Removable covers on a switchgear frame hang by hooks, three along each side edge. Design the part that carries one edge's hooks; it must serve left and right. Datum: front face of the frame post, ground; y into the frame, z up, mm.

- Cover: flat inner face at y−18, free between z64 and z1203.
- Post: 2 thick, with slots 5 wide and 35 high that start at z160, z620 and z1080. The hung cover rests on their lower ends.
- The cover must come free when lifted between 15 and 21, and still be held at 8.5, where a lock stops it.
- The heaviest cover weighs about 16 kg.
- A fault can put 0.15 bar on a cover of 742 × 1143, shared by six hooks.
- Indoors, painted with the cover.
- 3600 a year.

All three hooks are cut in one flat strip, so the laser sets their spacing, and a flat part has no hand. It is 3 mm S500MC, welded to the cover's inner face and coated with it. In a 5 mm slot that leaves 1 mm on each side.

The spine is 1020 mm long and 14 mm wide, and stays 4 mm clear of the post. Each neck is 14 mm high, and its prong hangs 15 mm lower. The whole hook is thus 29 mm high and passes the 35 mm slot only between 15 and 21 mm of lift. At 8.5 mm, 6.5 mm of prong is still behind the post. The prong has 0.3 mm of play there, and a bevelled tip leads it on.

Weight is a small load, about 26 N a hook. A fault gives 0.015 × 742 × 1143/6 = 2.1 kN. Acting 6 mm down the prong, that is 2100 × 6/29.6 mm³ = 430 MPa at its 7.7 × 3 mm root. DC01 yields at 280 MPa at most, so hooks of it would bend in a fault and might let the cover fly off. That is why the strip is S500MC, which yields at 500 MPa. The neck, pulled 13 mm off its middle, then sees 2100 × 13/98 mm³ + 2100/42 mm² = 330 MPa and holds too. A fault test must still prove the hooks.

The model, in build123d:

```python
"""Hook strip. x is the product's y, y its z"""

from build123d import *

T = 2  # sheet of the cover and of the post
WING_Y = -20
HOOK_Z = (160, 620, 1080)
HOOK_T = 3  # S500MC; in a fault the prongs would bend if they were DC01
HOOK_NECK = 14
HOOK_DROP = 15


def outline(*corners):
    """A sketch through corners (x, y), or (x, y, radius) where they are rounded."""
    with BuildSketch(mode=Mode.PRIVATE) as shape:
        Polygon(*[corner[:2] for corner in corners], align=None)
        for x, y, *radius in corners:
            if radius:
                fillet(shape.vertices().sort_by_distance((x, y, 0))[0], radius[0])
    return shape.sketch


def prism(sketch, length, plane=Plane.XY, mode=Mode.ADD):
    extrude(plane * sketch, length, dir=plane.z_dir, mode=mode)


back, grip, nose = -4, T + 0.3, 10
hooks = [corner for z in HOOK_Z for corner in ((back, z), (grip, z), (grip, z - HOOK_DROP + 3), (grip + 1.5, z - HOOK_DROP), (nose, z - HOOK_DROP, 2), (nose, z + HOOK_NECK - 5, 2), (0.5, z + HOOK_NECK), (back, z + HOOK_NECK))]
low, top = HOOK_Z[0] - 50, HOOK_Z[-1] + 50
with BuildPart() as strip:
    prism(outline((WING_Y + T, low), (back, low, 3), *hooks, (back, top, 3), (WING_Y + T, top)), HOOK_T)

result = strip.part
```
